- Parts a live heater foil from the earthed steel wall of a vacuum oven, yet must let its heat through.
- Datum: the heater's middle, lengthwise and across.
- Foil: 0.1 mm thick, within 250 × 110 mm, at up to 230 V. It stays at least 9 mm from each stud's centre. Its connections leave on the side away from the wall.
- Wall: flat, 281 mm long, with 136 mm free between two ribs. Six M5 studs stand on it, at 0 and 96 mm either way lengthwise and 37 mm either way across. Their collars are 6.5 mm wide.
- A plate of 260 × 120 mm presses the whole heater onto the wall.
- Creepage from foil to earth: 5 mm at least.
- Strongest heater: 320 W. The foil may reach 400 °C.
- Each oven has four heaters: 3,200 a year.

Few sheets insulate at 400 °C and still bear being squeezed; mica does both. It comes flat, and a steel-rule die cuts outline and holes in one stroke.

Thickness is a trade between insulation and heat. The strongest heater sends 320 W / (0.26 × 0.12 m) = 10,300 W/m² through the sheet. At 0.5 mm, and taking 0.25 W/mK for mica, that costs about 20 K on average, and more right under the foil's track. At 1 mm the average would be 40 K.

The sheet is 260 × 120 mm, as large as the plate that presses on it. It reaches 5 mm past the foil all round, which gives the creepage at its edges, and leaves 8 mm to the rib on each side.

Six 8 mm holes clear the studs' 6.5 mm collars, so the sheet lies flat. From a hole's edge to the foil there are again 5 mm. There is no other opening, as the connections leave on the far side.

The model, in CadQuery:

```python
"""Base mica."""

import cadquery as cq

SIDES = (-1, 1)
HEATER_L, HEATER_W, HEATER_HOLE = 260, 120, 8
MICA_T = 0.5
BRACE_AT = 37
BRACE_STUDS = (-96, 0, 96)

HEATER_STUDS = [(u, s * BRACE_AT) for u in BRACE_STUDS for s in SIDES]

result = (
    cq.Workplane("XY")
    .rect(HEATER_L, HEATER_W)
    .extrude(MICA_T)
    .edges("|Z")
    .fillet(2)
    .cut(cq.Workplane("XY").pushPoints(HEATER_STUDS).circle(HEATER_HOLE / 2).extrude(MICA_T))
)
```
